- Seals a removable cover to the hatch ring of a battery hull.
- Ring, centred on the datum: 660 x 598 mm outside, 586 x 540 opening.
- Cover: flat, 660 x 592, same centre.
- Twelve spacers, 10 mm across and 2 mm high, set the gap between the two. They stand at (±320, ±90), (±320, ±270) and (±110, ±285), each round an M5 screw, which goes into a closed rivet nut in the ring.
- The cover is 3 mm aluminium sheet and must not bow between screws up to 220 mm apart.
- It meets rain and spray from outside and slight pressure changes as the hull warms; -20 to +50 °C.
- The hatch is opened for service, so the seal must recover.
- Quantity: 50 a year.

A 2 mm gap under a thin cover calls for something soft. Solid rubber would lift the sheet between the screws. I use closed-cell EPDM sponge, 3 mm thick, which the spacers let the cover squeeze by a third, to 2 mm. Over about 73,000 mm² at some 35 kPa that is 2.6 kN, or about 210 N a screw.

The outline follows the cover, 660 x 592, and the opening follows the ring. It is one laser-cut piece, so there is no joint to leak.

The holes are 11 mm, so the 10 mm spacers drop into them without trapping the sponge. At least 9.5 mm of unbroken sponge remains between each hole and the opening. The seal therefore runs inside the screws, and water in a screw's hole cannot cross to the opening. The four screws at (±110, ±285) pass through the ring into the hull's inside, though; there it is the closed rivet nuts, not the gasket, that stop water that follows a thread.

The model, in CadQuery:

```python
"""Lid gasket."""

import cadquery as cq

HATCH = (660, 598)
HATCH_OPENING = (586, 540)
GASKET_T = 3
GASKET_HOLE = 11
LID_SCREWS = [(sx * x, sy * y) for sx in (-1, 1) for sy in (-1, 1) for x, y in ((320, 90), (320, 270), (110, 285))]


def hatch_plate(t, screw_hole, opening=True, play=0):
    plate = cq.Workplane("XY").rect(HATCH[0], HATCH[1] - play).extrude(t).edges("|Z").fillet(8)
    if opening:
        plate = plate.cut(cq.Workplane("XY").rect(*HATCH_OPENING).extrude(t).edges("|Z").fillet(8))
    screws = cq.Workplane("XY").pushPoints(LID_SCREWS).circle(screw_hole / 2).extrude(t)
    return plate.cut(screws)


result = hatch_plate(GASKET_T, GASKET_HOLE, play=6)
```
